- Joins a motor's stator to its rear cover; holds the rear bearing and two boards. Datum: shaft axis, stator's rear face; z rearwards, angles from +X.
- Stator: 57.2 square, recess 51.46 × 1.5 deep; last sheet's interlocks, pegs 2 × 0.3 high, at (±20.4, ±20.4); winding and its board stand out to z 7.4, within 48.4 round, and plug into the power board; 1.0 seal gap outside a 52 square, corners R12. Tie screws M3 at (∓24.8, ±24.8), heads at z 24.5; 3 mm dowel at (24.8, 24.8) to z 9.
- Bearing 16 × 5 from z 16.8, sliding, then 1.4 of shim and spring.
- Power board: 47.4 round, z 12.7–14.3. Transistors 1 high, within radius 13–18.8, 216–324°, cool through a 0.8 pad. Plugs pass rearwards above them.
- Control board: 46 square, corners cut by 9, z 29.5. Both boards: M2.5 at radius 20.3, 90°, 205°, 335°; control board also 2.5 mm pins at 233°, 307°.
- USB at +X, z 11.4: plug 10.6 × 8.5; stopper peg 3.5 at y −12.5.
- Cover: 49.5 square inside, less the walls of four screw reliefs, R6.3 round (±24.7, ±24.7); 1 mm cord seal round that outline, M3 at ±(24.8, 24.8).
- IP65; 12,000 yearly.

One wall can hold the bearing and cool the transistors, so the housing is built round a 2.5 mm wall at z 16.1. That leaves 1.8 mm behind the power board, exactly a transistor and the squeezed pad. Its lower part stays solid for the heat; windows above let plugs and tall parts through.

Posts on both faces carry the boards. The bearing seat, 16 mm, is bored from the front and ends in a lip that backs the spring.

With so many posts and pockets it is die-cast in A380, machined in three set-ups and painted. Cooling grooves 1.3 to 1.5 mm deep open to the rear with draft, so the die draws them, and only the side with the USB port, 9.2 × 12 mm, needs a slide.

In front, a 51.4 mm spigot centres the stator. At the rear, a ring of 49 mm, 4.3 mm high, centres the cover, so that it stays clear of the control board. The seal's groove is 0.75 mm deep, which squeezes the cord by a quarter.

The model, in CadQuery:

```python
"""Drive housing."""

import math
import cadquery as cq

SIDE, CORNER = 57.2, 4
STACK_L = 50
HOUSING_L = 24.5
STOCK = 0.3  # left on cast faces that are machined
LEAD_IN = 0.3
SCREW_XY = 24.8  # two tie screws on one diagonal, the cover's two screws on the other
BORE_DRAFT, BOSS_DRAFT, BLEND = 1.5, 3, 0.55
SPIGOT_D, SPIGOT_H, CAVITY_D = 51.4, 1.3, 49.2
LAND, LAND_R = 52, 12
GASKET_GAP = 1
TIE_HOLE = 3.4
DOWEL_L = 65
DOWEL_IN = 6
DOWEL_HOLE = 3.1
DOWEL_SINK = 4.1
DOWEL_SOCKET = DOWEL_L - STACK_L - DOWEL_IN + 0.8
TAP_DRILL = {2.5: 2.05, 3: 2.5, 5: 4.2, 6: 5, 14: 13}
REAR_D = 16
REAR_W = 5
REAR_LIP_D = 12
LIP = 1.5
SHIM_T = 0.5
WAVE_GAP = 0.9
INTERLOCK_XY = 20.4
HOUSING_BAND, HOUSING_DRAFT = 1.5, 1
GROOVES, GROOVE_PITCH, GROOVE_START, TOP_GROOVE_START = 9, 4.5, 2.7, 21
GROOVE_W, GROOVE_DEPTH, GROOVE_DRAFT, GROOVE_FLANK = 2.2, 1.5, 0.5, 8
USB_Z = 11.4
STOPPER_W = 11.5
STOPPER_H = 18
STOPPER_R = 3.5
TAB_W = 5
TAB_END = 15
TAB_HOLE_Y = 12.5
STOPPER_LAND = 0.8
PEG_HOLE = 3
PEG_DRILLED = 5
PORT_W = 9.2
PORT_H = 12
PORT_R = 1.6
PORT_DEPTH = 6
BOARD_T = 1.6
POWER_Z = 12.7
CONTROL_Z = 29.5
FET_H = 1
PAD_GAP = 0.8
WALL_Z, WALL_T = POWER_Z + BOARD_T + FET_H + PAD_GAP, 2.5
REAR_Z = WALL_Z + 0.7
REAR_FLOOR = REAR_Z + REAR_W + SHIM_T + WAVE_GAP
REAR_BOSS_D, RECESS_D, RECESS_DRAFT, RING_D, RING_H = 21, 46.6, 2, 49, 4.3
HOUSING_CORE_D, HOUSING_CORE_DEPTH = 4.8, 18  # they also take the last sheet's interlocks
WINDOW_R, WINDOW_X, WINDOW_Y = (11.15, 22.3), 3.2, -4.6
POST_R, POST_ANGLES, POST_D = 20.3, (90, 205, 335), 6
POST_M = 2.5
POST_THREAD = 5.5
POST_DRILLED = 7.5
PIN_ANGLES, PIN_BOSS_D, PIN_BOSS_TOP = (233, 307), 5.8, CONTROL_Z - 0.3  # two pins centre the control board, for the encoder on it
PIN_IN = 3.7
PIN_PRESS = 2.48
RELIEF_XY = 20.9
RELIEF_R = 3.8
COVER_M = 3
COVER_THREAD = 8
COVER_DRILLED = 9.5
COVER_INSIDE = 49.5
RELIEF_WALL = 2.5
ROOM_R = 2
SEAL_OUT = 0.85
SEAL_GROOVE_W = 1.3
SEAL_GROOVE_DEPTH = 0.75


def tan(degrees):
    return math.tan(math.radians(degrees))


def polar(r, degrees):
    return r * math.cos(math.radians(degrees)), r * math.sin(math.radians(degrees))


def corners(xy):
    return [(xy, xy), (-xy, xy), (-xy, -xy), (xy, -xy)]


def level(z):
    return cq.Workplane("XY", origin=(0, 0, z))


def rounded(width, height, r):
    return cq.Sketch().rect(width, height).vertices().fillet(r).reset()


EARS, TIES = corners(SCREW_XY)[::2], corners(SCREW_XY)[1::2]
DOWEL_AT = EARS[0]
POSTS = [polar(POST_R, a) for a in POST_ANGLES]
BOARD_PINS = [polar(POST_R, a) for a in PIN_ANGLES]
INTERLOCKS = corners(INTERLOCK_XY)


def turned(*profile):
    """A solid of revolution about Z through (radius, z) corners."""
    return cq.Workplane("XZ").polyline(profile).close().revolve(360, (0, 0, 0), (0, 1, 0))


def drilled(d, depth):
    """A hole from z = 0 downward that ends in a 118 degree point."""
    return turned((0, 0), (d / 2, 0), (d / 2, -depth), (0, -depth - d / 2 / tan(59)))


def tapped(m, thread, depth):
    """A blind tapped hole from z = 0 downward."""
    core = TAP_DRILL[m] / 2
    return turned((0, 0), (m / 2, 0), (m / 2, -thread), (core, -thread), (core, -depth), (0, -depth - core / tan(59)))


def cored(d, depth, draft=BOSS_DRAFT, blend=BLEND):
    """A core pin from z = 0 downward."""
    pin = turned((0, 0), (d / 2, 0), (d / 2 - depth * tan(draft), -depth), (0, -depth))
    return pin.faces("<Z").edges().fillet(blend) if blend else pin


def seat(d, depth):
    """A bored seat from z = 0 downward, with its lead-in."""
    return turned((0, 0), (d / 2 + LEAD_IN, 0), (d / 2, -LEAD_IN), (d / 2, -depth), (0, -depth))


def facing_rear(tool, points, z):
    """The tool at each point, going in from the rear."""
    return level(z).pushPoints(points).eachpoint(lambda loc: tool.val().moved(loc), True)


def facing_front(tool, points, z):
    """The tool at each point, going in from the front."""
    return facing_rear(tool.rotate((0, 0, 0), (1, 0, 0), 180), points, z)


def round_spigot(d, height):
    """What the cutter takes away round a spigot that stands on z = 0."""
    return turned((d / 2, 0), (SIDE, 0), (SIDE, height + 0.1), (d / 2 - LEAD_IN - 0.1, height + 0.1), (d / 2, height - LEAD_IN))


def stack_joint():
    """What the cutter takes away at a face that meets the stack on z = 0: spigot, lead-ins, land and gasket rebate."""
    land = level(0).placeSketch(rounded(LAND, LAND, LAND_R)).extrude(-GASKET_GAP)
    rebate = level(0).circle(SIDE).extrude(-GASKET_GAP).cut(land)
    return rebate.union(round_spigot(SPIGOT_D, SPIGOT_H)).union(cavity_lead_in())


def cavity_lead_in():
    """The chamfer inside a spigot that stands on z = 0."""
    mouth = CAVITY_D / 2 + LEAD_IN
    return turned((0, SPIGOT_H), (mouth, SPIGOT_H), (mouth - 2 * LEAD_IN, SPIGOT_H - 2 * LEAD_IN), (0, SPIGOT_H - 2 * LEAD_IN))


def cast_spigot():
    """The spigot as cast, on a land at z = 0."""
    root = SPIGOT_D / 2 + STOCK
    return turned((0, 0), (root + SPIGOT_H * tan(BOSS_DRAFT), 0), (root, SPIGOT_H), (0, SPIGOT_H))


def groove_row(start):
    """Nine cooling grooves in the +X side, open to the rear; they widen that way and their floor leans inward, for the die."""
    length = HOUSING_L + 1 - start
    floor = SIDE / 2 - GROOVE_DEPTH - (start - GROOVE_START) * tan(GROOVE_DRAFT)
    near = GROOVE_W / 2 + (start - GROOVE_START) * tan(GROOVE_DRAFT)
    far = near + length * tan(GROOVE_DRAFT)
    lean = math.atan2(far - near, length - near)
    tip = near + near * math.tan(lean) - near / math.cos(lean)
    plane = cq.Plane((floor, 0, start), (0, 1, 0), (1, 0, tan(GROOVE_DRAFT)))

    def section(height):
        """The groove's outline at a height above its floor."""
        more = height * tan(GROOVE_FLANK)
        out, down = more * math.cos(lean), more * math.sin(lean)
        return (
            cq.Workplane(plane)
            .workplane(offset=height)
            .moveTo(near + out, near - down)
            .lineTo(far + out, length - down)
            .lineTo(-far - out, length - down)
            .lineTo(-near - out, near - down)
            .threePointArc((0, tip - more), (near + out, near - down))
            .close()
            .val()
        )

    groove = cq.Workplane(obj=cq.Solid.makeLoft([section(0), section(GROOVE_DEPTH + 0.5)], True))
    groove = groove.faces("<X").edges("not >Z").fillet(BLEND)
    return (
        cq.Workplane()
        .rarray(1, GROOVE_PITCH, 1, GROOVES)
        .eachpoint(lambda loc: groove.val().moved(loc), True)
        .combine()
    )


def side_plane(x, z):
    """On the +X side: its x runs to the front, its y up."""
    return cq.Plane((x, 0, z), (0, 0, -1), (1, 0, 0))


def usb_side_grooves():
    """The grooves of the +X side, less the land that the stopper lies on."""
    more = STOPPER_LAND + 0.1
    plane = side_plane(SIDE / 2 - GROOVE_DEPTH - 0.5, USB_Z)
    body = (
        cq.Workplane(plane)
        .placeSketch(rounded(STOPPER_W + 2 * more, STOPPER_H + 2 * more, STOPPER_R + more))
        .extrude(GROOVE_DEPTH + 1.5, taper=BOSS_DRAFT)
    )
    tab = (
        cq.Workplane(plane)
        .center(0, -TAB_END / 2)
        .slot2D(TAB_END + 2 * more, TAB_W + 2 * more, 90)
        .extrude(GROOVE_DEPTH + 1.5, taper=BOSS_DRAFT)
    )
    return groove_row(GROOVE_START).cut(body).cut(tab)


def usb_port_core():
    return (
        cq.Workplane(side_plane(SIDE / 2, USB_Z))
        .placeSketch(rounded(PORT_W - 2 * STOCK, PORT_H - 2 * STOCK, PORT_R))
        .extrude(-PORT_DEPTH - 1, taper=BOSS_DRAFT)
    )


def wall_windows():
    """Two windows through the bearing wall, from z = 0 downward."""
    inner, outer = WINDOW_R
    a = (math.sqrt(inner**2 - WINDOW_Y**2), WINDOW_Y)
    b = (math.sqrt(outer**2 - WINDOW_Y**2), WINDOW_Y)
    c = (WINDOW_X, math.sqrt(outer**2 - WINDOW_X**2))
    d = (WINDOW_X, math.sqrt(inner**2 - WINDOW_X**2))
    outline = (
        cq.Sketch()
        .segment(a, b)
        .arc(b, polar(outer, 30), c)
        .segment(c, d)
        .arc(d, polar(inner, 30), a)
        .assemble(tag="window")
        .vertices(tag="window")
        .fillet(1.5)
        .reset()
    )
    window = level(0).placeSketch(outline).extrude(-WALL_T, taper=BOSS_DRAFT)
    return window.mirror("YZ", union=True)


def housing_casting():
    back, wall_back, ring_top = HOUSING_L + STOCK, WALL_Z + WALL_T, HOUSING_L + RING_H
    band = rounded(SIDE, SIDE, CORNER)
    casting = (
        level(HOUSING_BAND)
        .placeSketch(band)
        .extrude(back - HOUSING_BAND, taper=HOUSING_DRAFT)
        .union(level(HOUSING_BAND).placeSketch(band).extrude(-HOUSING_BAND - STOCK))
        .union(facing_front(cast_spigot(), [(0, 0)], 0))
        .union(level(HOUSING_L).circle(RING_D / 2 + STOCK + RING_H * tan(BOSS_DRAFT)).extrude(RING_H, taper=BOSS_DRAFT))
    )
    casting = casting.faces("|Z").faces(">Z[-2]").edges(cq.selectors.RadiusNthSelector(-1)).fillet(BLEND)
    # Cooling grooves: long ones on three sides, short ones on top
    casting = casting.cut(usb_side_grooves())
    casting = casting.cut(groove_row(TOP_GROOVE_START).rotate((0, 0, 0), (0, 0, 1), 90))
    for side in (180, 270):
        casting = casting.cut(groove_row(GROOVE_START).rotate((0, 0, 0), (0, 0, 1), side))
    # The rooms before and behind the bearing wall
    casting = (
        casting.cut(facing_front(cored(CAVITY_D, SPIGOT_H + WALL_Z, BORE_DRAFT), [(0, 0)], -SPIGOT_H))
        .cut(facing_rear(cored(RECESS_D, ring_top - wall_back, RECESS_DRAFT), [(0, 0)], ring_top))
        .union(level(wall_back).circle(REAR_BOSS_D / 2).extrude(REAR_FLOOR + LIP - wall_back, taper=BOSS_DRAFT))
    )
    casting = casting.edges("%CIRCLE").filter(lambda e: abs(e.radius() - REAR_BOSS_D / 2) < 1e-6).fillet(BLEND)
    # Posts for the power board, the control board and its two pins, each joined to the wall
    for angles, width, out, foot, top in (
        (POST_ANGLES, POST_D, 1.8, WALL_Z, POWER_Z + BOARD_T),
        (POST_ANGLES, POST_D, 0.8, wall_back, CONTROL_Z),
        (PIN_ANGLES, PIN_BOSS_D, 0.9, wall_back, PIN_BOSS_TOP),
    ):
        post = level(foot).center(POST_R + out / 2, 0).slot2D(out + width, width).extrude(top - foot, taper=2)
        for a in angles:
            casting = casting.union(post.rotate((0, 0, 0), (0, 0, 1), a))
    # Windows for the capacitors and the plugs
    casting = casting.cut(wall_windows().translate((0, 0, wall_back)))
    # Cored holes
    return (
        casting.cut(facing_front(cored(REAR_D - 2 * STOCK, REAR_FLOOR - STOCK - WALL_Z, 2), [(0, 0)], WALL_Z))
        .cut(facing_rear(cored(REAR_LIP_D, LIP + STOCK, blend=0), [(0, 0)], REAR_FLOOR + LIP))
        .cut(facing_front(cored(HOUSING_CORE_D, HOUSING_CORE_DEPTH, BORE_DRAFT), INTERLOCKS, -STOCK))
        .cut(usb_port_core())
    )


def mouth_outline(more=0.0):
    """The cover's inside at its mouth, with the walls of the four reliefs"""
    half = COVER_INSIDE / 2 - ROOM_R
    r = RELIEF_R + RELIEF_WALL + ROOM_R
    centre = RELIEF_XY + RELIEF_R
    end = centre - math.sqrt(r**2 - (centre - half) ** 2)
    mid = centre - r / math.sqrt(2)
    return (
        level(HOUSING_L)
        .moveTo(half, -end)
        .lineTo(half, end)
        .threePointArc((mid, mid), (end, half))
        .lineTo(-end, half)
        .threePointArc((-mid, mid), (-half, end))
        .lineTo(-half, -end)
        .threePointArc((-mid, -mid), (-end, -half))
        .lineTo(end, -half)
        .threePointArc((mid, -mid), (half, -end))
        .close()
        .offset2D(ROOM_R + more)
    )


housing = (
    housing_casting()
    .cut(facing_front(stack_joint(), [(0, 0)], 0))
    .cut(facing_rear(round_spigot(RING_D, RING_H), [(0, 0)], HOUSING_L))
    .cut(facing_front(seat(REAR_D, REAR_FLOOR - WALL_Z), [(0, 0)], WALL_Z))
    .cut(level(0).pushPoints(TIES).circle(TIE_HOLE / 2).extrude(HOUSING_L))
    .cut(facing_front(drilled(DOWEL_HOLE, DOWEL_SOCKET), [DOWEL_AT], 0))
    .cut(facing_front(turned((0, 0), (DOWEL_SINK / 2, 0), (0, -DOWEL_SINK / 2)), [DOWEL_AT], GASKET_GAP))
    .cut(facing_rear(drilled(PIN_PRESS, PIN_IN + 1), BOARD_PINS, PIN_BOSS_TOP))
)

# Groove of the cover's seal
seal_groove = (
    mouth_outline(SEAL_OUT + SEAL_GROOVE_W / 2)
    .extrude(-SEAL_GROOVE_DEPTH)
    .cut(mouth_outline(SEAL_OUT - SEAL_GROOVE_W / 2).extrude(-SEAL_GROOVE_DEPTH))
)
post_thread = tapped(POST_M, POST_THREAD, POST_DRILLED)
housing = (
    housing.cut(seal_groove)
    .cut(facing_rear(tapped(COVER_M, COVER_THREAD, COVER_DRILLED), EARS, HOUSING_L))
    .cut(facing_front(post_thread, POSTS, POWER_Z + BOARD_T))
    .cut(facing_rear(post_thread, POSTS, CONTROL_Z))
    .cut(cq.Workplane(side_plane(SIDE / 2, USB_Z)).placeSketch(rounded(PORT_W, PORT_H, PORT_R)).extrude(-PORT_DEPTH))
)

# Blind hole for the peg that tethers the stopper
peg_at = side_plane(SIDE / 2, USB_Z).location * cq.Location((0, -TAB_HOLE_Y, 0))
housing = housing.cut(cq.Workplane(obj=drilled(PEG_HOLE, PEG_DRILLED).val().moved(peg_at)))

result = housing
```
